Design the bench stand for a small satellite of up to 500 g, 20 a year. Datum: the bench, under the satellite's axis; z up, front at -y.

- Body: x ±25, y -25.4 to 24.6, underside at z = 43. Centre of mass near y = -5.
- Back plate: 58 wide, y 24.6 to 26.2, z 36 to 164. It drops in from above.
- Keep clear: switch plungers under the plate at x = ±20; antenna strips across its front from z = 38 up; fittings 4 mm deep behind it within x ±23.5; a pin pulled down by hand at (0, -7); a 0.3 mm line under the body from (±7, -15) to (±25, 0); the two screw posts that it starts from, at (±8.4, -16.5), 5 mm across and 3 mm deep.
- Solar wings open at y = -30 and swing back beside the body, above z = 43.
- A separate cap holds the plate's top. It bears on a face at y = 34, with two M3 screws at x = ±9.5, z = 155, and needs some height adjustment.

Footprint within 200 x 200 mm. Indoor use.

The load is only 5 N, so the room left for moving things shapes this stand. At 20 a year I print it in PETG, in one piece.

Two cheeks carry the plate's corners in slots 1.4 mm deep with 0.2 mm play. That stops 0.6 mm below the antenna strips. Between the cheeks the plungers hang free. Two ledges, 5 mm wide at y -13 to -7, hold the body ahead of its centre of mass, so its own weight does not tip it forward while the cap is off. They reach only 8 mm ahead of that centre, though, and a push of 0.3 N at the body's top tips it off them: keep a hand on the satellite until the cap is screwed on. A groove 2 mm wide and 1 mm deep lets the line cross each ledge.

The 5 mm mast stands 7.8 mm behind the plate, clear of its fittings, and a 6 mm rib stiffens it. Upright slots give the cap 3 mm of adjustment.

The base is a 4 mm disc, 172 mm across flats and centred at y = 40, which leaves room for the rib's foot and for washers behind the cheeks. It reaches 46 mm ahead of the axis, and so 41 mm ahead of the satellite's centre of mass. Centred at y = 71.5, it would end only 9.5 mm ahead of that centre, and even printed solid the loaded stand would go over at a push of about 1.4 N on the plate's top. Here that takes about 2.6 N: (4.9 N x 41 mm + 2.6 N x 89 mm) / 164 mm. A knock can still do it, so the stand must be bolted down, through its eight 9 mm holes, before the satellite goes on. Above the disc, 39 mm stay free for the hand that pulls the pin.

The part in CadQuery (millimetres):

```python
"""Stand."""

import math

import cadquery as cq

BODY, BODY_L, MID_Z = 50, 114, 100
SKIN = 0.8
FRAME_D = BODY - SKIN
LID_SCREW = (8.4, -16.5)
PLATE_W, PLATE_L, PLATE_T = 58, 128, 1.6  # PocketQube 2P sliding plate
BACK_Y = FRAME_D / 2
CLEAR = {1.6: 1.8, 2: 2.2, 3: 3.4}
TIE_EDGE_Y = 0
LID_POST_D = 3
DISC_D, DISC_FLATS, DISC_T, DISC_Y, DISC_PCD, DISC_HOLE = 186, 172, 4, 40, 166, 9  # its front edge lies 41 ahead of the satellite's centre of mass
CHEEK_X, CHEEK_Y, CHEEK_BLEND = (24, 33), (14, 100), 5
SLOT_PLAY, SLOT_DEPTH, REST_H, REST_X, REST_Y = 0.2, 1.4, 60, 31, 39
MAST_W, MAST_Y, MAST_H = 32, (34, 39), 160.5
LEDGE_X, LEDGE_Y, LEDGE_NOSE, LEDGE_BACK = (12, 17), (-13, -7), 2, 34  # two ledges carry the body ahead of its centre of mass while the cap is off
TIE_WAY = (2, 1)  # width and depth of the groove across each ledge, for the line under the body
RIB_T, RIB_H, RIB_TOP_Y, RIB_FOOT_Y = 6, 163.5, 56, 120
RIDGES, RIDGE_PITCH, RIDGE_GAP, RIDGE_H = 6, 2.4, 1, 0.6  # the thumb grip on the rib's top
CAP_SCREW_X = 9.5
CAP_SCREW_Z = 155
PLATE_FOOT = MID_Z - PLATE_L / 2
BOTH = (1, -1)


def block(x, y, z):
    """A box between two values on each axis."""
    return cq.Workplane(origin=(x[0], y[0], z[0])).box(x[1] - x[0], y[1] - y[0], z[1] - z[0], centered=False)


TIE_TURN = (LID_SCREW[0] - 0.4 * LID_POST_D, LID_SCREW[1] + 0.4 * LID_POST_D)  # where the line meets the screw post under the body


def plate_slot(z):
    """The room that the sliding plate's end takes."""
    return block((-PLATE_W / 2 - SLOT_PLAY, PLATE_W / 2 + SLOT_PLAY), (BACK_Y - SLOT_PLAY, BACK_Y + PLATE_T + SLOT_PLAY), z)


lip = PLATE_FOOT + SLOT_DEPTH
disc_plane = cq.Plane(origin=(0, DISC_Y, 0))
stand = (
    cq.Workplane(disc_plane)
    .circle(DISC_D / 2)
    .extrude(DISC_T)
    .intersect(cq.Workplane(disc_plane).rect(DISC_FLATS, DISC_FLATS).extrude(DISC_T))
    .faces(">Z")
    .edges()
    .chamfer(1)
    .cut(cq.Workplane(disc_plane).polarArray(DISC_PCD / 2, 22.5, 360, 8).circle(DISC_HOLE / 2).extrude(DISC_T))
)

for k in BOTH:
    cheek = (
        cq.Workplane("YZ", origin=(k * CHEEK_X[0], 0, 0))
        .polyline([(CHEEK_Y[0], DISC_T), (CHEEK_Y[1], DISC_T), (CHEEK_Y[1], DISC_T + 2 * CHEEK_BLEND), (REST_Y, lip), (CHEEK_Y[0], lip)])
        .close()
        .extrude(k * (CHEEK_X[1] - CHEEK_X[0]))
    )
    stand = stand.union(cheek)
stand = stand.edges(
    cq.selectors.BoxSelector(
        (-CHEEK_X[1] - 0.01, CHEEK_Y[0] - 0.01, DISC_T - 0.01),
        (CHEEK_X[1] + 0.01, CHEEK_Y[1] + 0.01, DISC_T + 0.01),
    )
).fillet(CHEEK_BLEND)

stand = stand.union(block((-CHEEK_X[0], CHEEK_X[0]), MAST_Y, (DISC_T, lip)))
for k in BOTH:
    stand = stand.union(block(sorted((k * CHEEK_X[0], k * REST_X)), (BACK_Y + PLATE_T + SLOT_PLAY, REST_Y), (lip, REST_H)))

mast = (
    cq.Workplane("XZ", origin=(0, MAST_Y[0], 0))
    .polyline([
        (-CHEEK_X[0], lip), (CHEEK_X[0], lip), (CHEEK_X[0], REST_H), (MAST_W / 2, REST_H + MAST_W), (MAST_W / 2, MAST_H),
        (-MAST_W / 2, MAST_H), (-MAST_W / 2, REST_H + MAST_W), (-CHEEK_X[0], REST_H),
    ])
    .close()
    .pushPoints([(k * CAP_SCREW_X, CAP_SCREW_Z) for k in BOTH])
    .slot2D(3 + CLEAR[3] + 0.2, CLEAR[3] + 0.2, 90)
    .extrude(MAST_Y[0] - MAST_Y[1])
)
rib = (
    cq.Workplane("YZ")
    .polyline([(MAST_Y[1], DISC_T), (RIB_FOOT_Y, DISC_T), (RIB_TOP_Y, REST_H), (RIB_TOP_Y, RIB_H), (MAST_Y[1], RIB_H)])
    .close()
    .extrude(RIB_T / 2, both=True)
)
ridge_gaps = (
    cq.Workplane(origin=(0, (MAST_Y[1] + RIB_TOP_Y) / 2, RIB_H))
    .rarray(1, RIDGE_PITCH, 1, RIDGES)
    .rect(RIB_T, RIDGE_GAP)
    .extrude(-RIDGE_H)
)
stand = (
    stand.union(mast)
    .union(rib)
    .faces(">Z")
    .edges("|Y")
    .fillet(RIB_T / 2 - 0.2)
    .cut(ridge_gaps)
    .cut(plate_slot((PLATE_FOOT, lip)))
)

seat = MID_Z - BODY_L / 2
tie_x, tie_y = BODY / 2 - TIE_TURN[0], TIE_EDGE_Y - TIE_TURN[1]
tie_groove = (
    cq.Workplane(origin=(TIE_TURN[0], TIE_TURN[1], seat))
    .slot2D(2 * math.hypot(tie_x, tie_y) + TIE_WAY[0], TIE_WAY[0], math.degrees(math.atan2(tie_y, tie_x)))
    .extrude(-TIE_WAY[1])
)
ledge = (
    cq.Workplane("YZ", origin=(LEDGE_X[0], 0, 0))
    .polyline([
        (MAST_Y[0], DISC_T), (MAST_Y[0], LEDGE_BACK), (LEDGE_Y[1] + seat - LEDGE_BACK, LEDGE_BACK), (LEDGE_Y[1], seat), (LEDGE_Y[0], seat),
        (LEDGE_Y[0], seat - LEDGE_NOSE),
    ])
    .close()
    .extrude(LEDGE_X[1] - LEDGE_X[0])
    .cut(tie_groove)
)
stand = stand.union(ledge).union(ledge.mirror("YZ"))

result = stand
```
